This is the deck of a small wheeled feeder that carries a glue tank, 23 kg in all when full. Measured from the tank's axis, with y to the rear, a steel tube 159 mm across stands on it at the centre, and a glue fitting 16 mm thick comes down through it there. Four swivel castors with M10 stems, 15 mm long, sit at x = ±98 mm, y = -108 and 196 mm; their wheels swing 34 mm out. Two handle posts of 20 mm square steel tube, closed at the top, stand at x = ±110 mm, y = 226 mm. The feeder may take 300 x 450 mm of floor. It is pushed over workshop thresholds and gets glue spilt on it; 300 a year are wanted.

Tank and posts are steel and will be welded on, so the deck is S235 plate, laser cut, 254 x 388 x 6 mm. That covers the castors' mounts and the posts and leaves slack in the floor space.

Taken as a beam over the 304 mm between front and rear castors, 23 kg in the middle gives about 13 MPa beside the centre hole. Strength would allow thinner plate; 6 mm is chosen so that the welds of tube, posts and castor nuts do not warp it. There are no castor holes, because the stems end in nuts welded underneath.

A 30 mm hole at the centre passes the glue fitting with 7 mm to spare all round. A 6 mm hole under each post vents the closed tube during welding and lets washing liquid drain before coating. The corners are rounded 2 mm, and the edges are broken on both faces.

CAD program (build123d, mm):

```python
"""Cart plate."""

import math
from build123d import *

PZ = (0, 0, 1)
NZ = (0, 0, -1)
ADD, CUT = Mode.ADD, Mode.SUBTRACT


def grid(xs, ys, zs):
    return [(x, y, z) for x in xs for y in ys for z in zs]


def both(half, middle=0):
    return [middle - half, middle + half]


CART_W = 254
CART_Y0 = -146
CART_Y1 = 242
CART_T = 6
HANDLE_X = 110
HANDLE_Y = 226
CART_VENTS = grid(both(HANDLE_X + 3), [HANDLE_Y + 3], [CART_T])  # vents of the posts


def outline(points, plane=Plane.XY, voids=(), ports=()):
    """A sketch through points (x, y) or (x, y, corner radius), less voids of the same form and round ports (x, y, d)."""
    with BuildSketch(plane) as sketch:
        for loop, mode in ((points, ADD), *((void, CUT) for void in voids)):
            face = Face(Wire.make_polygon([p[:2] for p in loop]))
            for radius in {p[2] for p in loop if len(p) > 2}:
                face = face.fillet_2d(radius, [v for v in face.vertices() if any(p[2:] == (radius,) and math.dist(p[:2], (v.X, v.Y)) < 1e-6 for p in loop)])
            add(face if face.normal_at().Z > 0 else -face, mode=mode)
        for x, y, d in ports:
            with Locations((x, y)):
                Circle(d / 2, mode=CUT)
    return sketch.sketch


def rectangle(x0, x1, y0, y1, radius=0):
    return [(x, y, radius) if radius else (x, y) for x, y in ((x0, y0), (x1, y0), (x1, y1), (x0, y1))]


def block(x0, x1, y0, y1, z0, z1, mode=ADD, radius=0, plane=Plane.XY):
    """A box between its faces, with rounded upright edges."""
    extrude(outline(rectangle(x0, x1, y0, y1, radius), plane.offset(z0)), z1 - z0, dir=plane.z_dir, mode=mode)


def pins(d, length, points, way=PZ, mode=ADD):
    """Cylinders that start at the points and run that way."""
    with Locations(*(Plane(p, z_dir=way).location for p in points)):
        Cylinder(d / 2, length, align=(Align.CENTER, Align.CENTER, Align.MIN), mode=mode)


def holes(d, depth, points, way=NZ):
    pins(d, depth, points, way, CUT)


with BuildPart() as part:
    block(*both(CART_W / 2), CART_Y0, CART_Y1, 0, CART_T, radius=2)
    holes(30, CART_T, [(0, 0, CART_T)])
    holes(6, CART_T, CART_VENTS)

result = part.part
```
